Please design the sleeve that holds and cools the stator of a 5.5 kW spindle motor. Heights are from the spindle housing's top face.

That face has a 136 mm recess, 3 mm deep. The steel stator is 130 mm in diameter, from 22 to 122; its windings, 122 mm wide, reach from 6 to 138. It has a 4 x 4 x 32 key, which stands out to radius 66.5. Around the sleeve is a motor housing with a 150 mm bore. Water enters at 35 and leaves at 110. Beyond these ports the bore is smooth for seals at 11 to 27 and 118 to 147. A cap's rim comes down to 144. At height 5, 90 degrees anticlockwise from the key as seen from above, an M5 screw points inward through the housing to radius 70, to stop the sleeve turning.

Peak torque is 26 N m. The water, 2 l/min at 2 bar, takes away 550 W. Sixty a year are needed.

Heat has to cross this wall into the water, so it is aluminium and thin. Under the water it is 5 mm thick, and 550 W x 0.005 / (167 x 0.040 m²) costs only 0.4 K. The water runs in a groove 95 mm long that leaves a 5 mm gap to the housing.

The sleeve is turned from tube and shrunk on the stator with 0.08 mm. Aluminium grows more than steel, so about 50 K of warming would free it; then the key holds. At 26 N m it presses with 400 N / (1.54 x 28) = 9 MPa. The keyway runs from end to end so that a broach can pass, and 3.2 mm of wall stays behind it under the water.

O-ring grooves lie at 16 and 135 mm, where the bore is smooth. A lip of 126 mm bore stops the stator at 22 and clears its windings. A short spigot centres the sleeve, and a blind hole takes the M5 screw's end. Hard anodising protects it from the water.

The part in FreeCAD (millimetres):

```python
"""Cooling sleeve. The spindle housing's top face, from which the brief counts heights, is at z = 350."""

import FreeCAD as App
import Part
from FreeCAD import Vector

CLEAR = {3: 3.4, 4: 4.5, 5: 5.5, 6: 6.6, 8: 9, 10: 11, 12: 13.5, 16: 17.5}
EDGE = (0.5, 0.5)
LEAD = (0.7, 1.5)
HOUSING_TOP = 350
STATOR_SCREW = (90, HOUSING_TOP + 5)
STATOR_SCREW_FLOOR = 69
ROTOR_Z = 372
ROTOR_L = 100
JACKET_TOP = 500
JACKET_SEALS = (366, 485)
JACKET_D = 150
STATOR_D = 130
SLEEVE_SPIGOT = 136
SLEEVE_TOP = JACKET_TOP - 6

X, Z = Vector(1, 0, 0), Vector(0, 0, 1)


def blind_hole(d, mouth, floor, angle, z):
    """With the drill's point beyond the floor."""
    point = 0.3 * d
    drill = Part.makeCylinder(d / 2, mouth - floor, Vector(floor, 0, z), X)
    tip = Part.makeCone(0, d / 2, point, Vector(floor - point, 0, z), X)
    return drill.fuse(tip).rotated(Vector(0, 0, 0), Z, angle)


def turned(*profile):
    """Revolves a closed profile of (diameter, z) about z."""
    points = [Vector(d / 2, 0, z) for d, z in profile]
    return Part.Face(Part.makePolygon(points + points[:1])).revolve(Vector(0, 0, 0), Z, 360)


SLEEVE_D, SLEEVE_Z = JACKET_D - 0.1, HOUSING_TOP - 2.5
SPIGOT_D = SLEEVE_SPIGOT - 0.15
LOWER_BORE, STATOR_BORE = 126, STATOR_D - 0.08  # shrunk on the stator
across, along = 2 * EDGE[0], EDGE[1]

WATER_JACKET = (140, ROTOR_Z + 3, ROTOR_Z + ROTOR_L - 2)
SLEEVE_GROOVES = [(145.2, z - 2, z + 2) for z in JACKET_SEALS]  # O-rings 145 x 3
STATOR_KEY = (4, STATOR_D / 2 + 1.8)

SLEEVE_OUTSIDE = [
    (SPIGOT_D - across, SLEEVE_Z),
    (SPIGOT_D, SLEEVE_Z + along),
    (SPIGOT_D, HOUSING_TOP),
    (SLEEVE_D - across, HOUSING_TOP),
    (SLEEVE_D, HOUSING_TOP + along),
]
for d, z0, z1 in (SLEEVE_GROOVES[0], WATER_JACKET, SLEEVE_GROOVES[1]):
    SLEEVE_OUTSIDE += [(SLEEVE_D, z0), (d, z0), (d, z1), (SLEEVE_D, z1)]
SLEEVE_OUTSIDE += [(SLEEVE_D, SLEEVE_TOP - along), (SLEEVE_D - across, SLEEVE_TOP)]

SLEEVE_BORE = [
    (LOWER_BORE + across, SLEEVE_Z),
    (LOWER_BORE, SLEEVE_Z + along),
    (LOWER_BORE, ROTOR_Z - along),
    (LOWER_BORE + across, ROTOR_Z),
    (STATOR_BORE, ROTOR_Z),
    (STATOR_BORE, SLEEVE_TOP - LEAD[1]),
    (STATOR_BORE + 2 * LEAD[0], SLEEVE_TOP),
]

sleeve = turned(*SLEEVE_OUTSIDE, *SLEEVE_BORE[::-1])

# holds the stator when heat has eased the shrink fit
width, reach = STATOR_KEY
keyway = Part.makeBox(reach, width, SLEEVE_TOP - SLEEVE_Z, Vector(0, -width / 2, SLEEVE_Z))
sleeve = sleeve.cut(keyway)

# a screw's end in it takes the stator's torque
sleeve = sleeve.cut(blind_hole(CLEAR[5], JACKET_D / 2, STATOR_SCREW_FLOOR, *STATOR_SCREW))

result = sleeve
Part.show(result)
```
